A servo's last gear and its output shaft turn together through 180° and deliver 3.43 N·m at a stall, while the arm pulls sideways with 172 N at z = 16.85 mm; heights are from the shaft's lower end. A 13-tooth pinion, module 0.4, 20°, shifted +0.55, drives it from 11.2 mm away with teeth from z = 1.5 to 6.3, and above those a 15.54 mm wheel on the same axis fills z = 6.3 to 8.7, inside a room of 8.9 mm radius round the shaft, which a fixed lip narrows to 8.3 below z = 1.4. It runs in two 6 x 13 x 3.5 mm bearings, one on a fixed post at z = 0 to 3.5 and one in the case at 9 to 12.5, with a 6 x 1 mm O-ring at 13.2; it also turns a sensor's 3 mm D shaft (split, so that it springs; flat 1 mm off axis, tip at 6.4) and takes 25-tooth, 5.9 mm splined arms from 14.5 up with an M3 screw, 10,000 times a year.

The tooth force is 3,430 / 8.6 = 399 N, so this is 16MnCr5: turned, hobbed on the gear, rolled on the spline and broached soft, then case-hardened, ground on the journal and nickel plated.

The centre distance fixes 43 teeth, and a shift of -0.55 matches the pinion. They are 4.4 mm wide and end at z = 6, which is 0.3 below the neighbouring wheel. That wheel also limits the shaft's shoulder: at 6.6 mm across it clears by 0.13.

The lower bearing is pressed up inside the gear. A 15 mm skirt leaves 1 mm of wall round it below the teeth. The D socket bites 0.04 mm into the sensor's flat, to take out play. Its 2.4 mm pilot goes 3 mm deeper, as room for the broach's chips, and stops short of the M3 hole, so no water passes through the shaft.

The spline ends in a round groove 5.25 mm across. It is rolled, as even a 16 mm hob would run on 2.3 mm beyond the full depth and cut the journal under the O-ring. Torsion in the groove is 135 MPa.

CAD program (FreeCAD, mm):

```python
"""Output gear. Origin on the axis, in the underside of the skirt."""

import math
import FreeCAD as App
import Part
from FreeCAD import Vector

LEAD_IN = 0.3
PRESSURE_ANGLE, BACKLASH = 20, 0.05  # the backlash is a share of the module, off each gear's teeth


class Gear:
    def __init__(self, module, teeth, shift, width, topping=0, backlash=BACKLASH):
        self.module, self.teeth, self.shift = module, teeth, shift
        self.width, self.topping, self.backlash = width, topping, backlash


OUTPUT_WHEEL = Gear(0.4, 43, -0.55, 4.4)
SPLINE_TEETH, SPLINE_L, SPLINE_ROOT_D, SPLINE_LAND, SPLINE_FLOOR = 25, 4.7, 5.3, 0.2, 0.1  # 25T servo spline
SPLINE_D = 5.9
SPLINE_END_D = 5
SPLINE_CHAMFER_H = 0.8
OUTPUT_H = 19.2
ARM_THREAD_D, ARM_THREAD_PITCH, ARM_THREAD_L, ARM_HOLE_L, ARM_MOUTH_D = 3, 0.5, 6, 7.2, 3.5
SKIRT_D, SKIRT_H = 15, 1.6  # holds the lower bearing below the teeth
JOURNAL_Z, SHOULDER_D, SHOULDER_R = 8.9, 6.6, 0.4
RUN_OUT_D, RUN_OUT_R = 5.25, 0.5  # round groove in which the spline ends
SOCKET_DEPTH, SOCKET_BITE, SOCKET_MOUTH_D, SOCKET_PILOT_D, CHIP_ROOM = 3, 0.04, 3.6, 2.4, 3  # the pilot leaves two lands of the flat
BEARING_BORE, BEARING_D, BEARING_W = 6, 13, 3.5
BEARING_SEAT_D, JOURNAL_D = BEARING_D - 0.01, BEARING_BORE - 0.01  # the outer rings are pressed in, the inner ones slide
RELIEF_D = 11
RELIEF_H = 0.15
POT_SHAFT_D = 3
POT_FLAT = 1
UP = Vector(0, 0, 1)


def tip_d(gear):
    return gear.module * (gear.teeth + 2 + 2 * gear.shift - 2 * gear.topping)


def root_d(gear):
    return gear.module * (gear.teeth - 2.5 + 2 * gear.shift)


def flank(gear, outside_d):
    """Three points (radius, angle from the tooth's middle) of the involute, from its foot to the tip."""
    pressure = math.radians(PRESSURE_ANGLE)
    base_r = gear.module * gear.teeth / 2 * math.cos(pressure)
    half = (math.pi / 2 + 2 * gear.shift * math.tan(pressure) - gear.backlash) / gear.teeth + math.tan(pressure) - pressure
    foot_r = max(base_r, root_d(gear) / 2)
    radii = (foot_r, (foot_r + outside_d / 2) / 2, outside_d / 2)
    return [(r, half - math.tan(math.acos(base_r / r)) + math.acos(base_r / r)) for r in radii]


def teeth(gear, outside_d=None):
    """The outline of a spur gear with a tooth on +x, cut down to outside_d if that is given."""
    outside_d, root_r, pitch = outside_d or tip_d(gear), root_d(gear) / 2, 2 * math.pi / gear.teeth
    side = flank(gear, outside_d)
    (foot_r, foot_a), tip_a = side[0], side[2][1]
    edges = []
    for k in range(gear.teeth):
        at = lambda r, a: Vector(r * math.cos(k * pitch + a), r * math.sin(k * pitch + a), 0)
        if foot_r > root_r:
            edges.append(Part.LineSegment(at(root_r, -foot_a), at(foot_r, -foot_a)).toShape())
        edges.append(Part.Arc(*[at(r, -a) for r, a in side]).toShape())
        edges.append(Part.Arc(*[at(outside_d / 2, way * tip_a) for way in (-1, 0, 1)]).toShape())
        edges.append(Part.Arc(*[at(r, a) for r, a in reversed(side)]).toShape())
        if foot_r > root_r:
            edges.append(Part.LineSegment(at(foot_r, foot_a), at(root_r, foot_a)).toShape())
        edges.append(Part.Arc(at(root_r, foot_a), at(root_r, pitch / 2), at(root_r, pitch - foot_a)).toShape())
    return Part.Face(Part.Wire(edges))


def serrations():
    """The corners of the spline's section."""
    pitch, tip_r, root_r = 2 * math.pi / SPLINE_TEETH, SPLINE_D / 2, SPLINE_ROOT_D / 2
    land, floor = SPLINE_LAND / SPLINE_D, pitch / 2 - SPLINE_FLOOR / SPLINE_ROOT_D
    tooth = ((root_r, -floor), (tip_r, -land), (tip_r, land), (root_r, floor))
    return [Vector(r * math.cos(k * pitch + a), r * math.sin(k * pitch + a), 0) for k in range(SPLINE_TEETH) for r, a in tooth]


def polygon(points):
    return Part.Face(Part.makePolygon(points + points[:1]))


def flatted(diameter, flat):
    """A D section, its flat at that distance from the axis."""
    half = math.sqrt((diameter / 2) ** 2 - flat ** 2)
    top, bottom = Vector(flat, half, 0), Vector(flat, -half, 0)
    arc = Part.Arc(top, Vector(-diameter / 2, 0, 0), bottom)
    return Part.Face(Part.Wire([arc.toShape(), Part.LineSegment(bottom, top).toShape()]))


def rim(part, z, radius, x=0):
    """The round edge of that radius about (x, 0) at height z."""
    rounds = [e for e in part.Edges if isinstance(e.Curve, Part.Circle)]
    return [e for e in rounds if abs(e.Curve.Radius - radius) < 1e-4 and (e.Curve.Center - Vector(x, 0, z)).Length < 1e-4]


def blind_hole(diameter, depth, point_d):
    """A tapped hole down from z = 0, with the cone that its tap drill leaves."""
    cone = point_d / 2 / math.tan(math.radians(70))
    profile = polygon([Vector(0, 0, 0), Vector(0, 0, -depth[1] - cone), Vector(point_d / 2, 0, -depth[1]),
                       Vector(point_d / 2, 0, -depth[0]), Vector(diameter / 2, 0, -depth[0]), Vector(diameter / 2, 0, 0)])
    return profile.revolve(Vector(0, 0, 0), UP, 360)


spline_z = OUTPUT_H - SPLINE_L
socket_z = BEARING_W + RELIEF_H

spline = polygon(serrations()).extrude(UP * (SPLINE_L + RUN_OUT_R))
spline.translate(UP * (spline_z - RUN_OUT_R))
clear_r = SPLINE_D - SPLINE_END_D / 2
spline_end = polygon([Vector(SPLINE_END_D / 2, 0, OUTPUT_H), Vector(clear_r, 0, OUTPUT_H - 2 * SPLINE_CHAMFER_H),
                      Vector(clear_r, 0, OUTPUT_H)])
spline = spline.cut(spline_end.revolve(Vector(0, 0, 0), UP, 360))

# skirt, gear, shoulder, and journal for the upper bearing and the seal
skirt = Part.makeCylinder(SKIRT_D / 2, SKIRT_H)
wheel = teeth(OUTPUT_WHEEL).extrude(UP * OUTPUT_WHEEL.width)
wheel.translate(UP * SKIRT_H)
shoulder = Part.makeCylinder(SHOULDER_D / 2, JOURNAL_Z)
gear = skirt.fuse(wheel).fuse(shoulder).removeSplitter()
gear = gear.makeFillet(SHOULDER_R, rim(gear, SKIRT_H + OUTPUT_WHEEL.width, SHOULDER_D / 2))
journal = Part.makeCylinder(JOURNAL_D / 2, spline_z - RUN_OUT_R)
gear = gear.fuse(journal).fuse(spline).removeSplitter()
gear = gear.cut(Part.makeTorus(RUN_OUT_D / 2 + RUN_OUT_R, RUN_OUT_R, UP * (spline_z - RUN_OUT_R)))

# seat of the lower bearing, and D socket for the potentiometer with room for the broach's chips
gear = gear.cut(Part.makeCylinder(BEARING_SEAT_D / 2, BEARING_W))
gear = gear.makeChamfer(LEAD_IN, rim(gear, 0, BEARING_SEAT_D / 2))
gear = gear.cut(Part.makeCylinder(RELIEF_D / 2, socket_z))
gear = gear.cut(flatted(POT_SHAFT_D, POT_FLAT - SOCKET_BITE).extrude(UP * (socket_z + SOCKET_DEPTH)))
gear = gear.cut(Part.makeCone(SOCKET_MOUTH_D / 2, 0, SOCKET_MOUTH_D / 2, UP * socket_z))
gear = gear.cut(Part.makeCylinder(SOCKET_PILOT_D / 2, SOCKET_DEPTH + CHIP_ROOM, UP * socket_z))

# M3 for the arm's screw
arm_hole = blind_hole(ARM_THREAD_D, (ARM_THREAD_L, ARM_HOLE_L), ARM_THREAD_D - ARM_THREAD_PITCH)
gear = gear.cut(arm_hole.translated(UP * OUTPUT_H))
gear = gear.makeChamfer((ARM_MOUTH_D - ARM_THREAD_D) / 2, rim(gear, OUTPUT_H, ARM_THREAD_D / 2))

result = gear
Part.show(result)
```
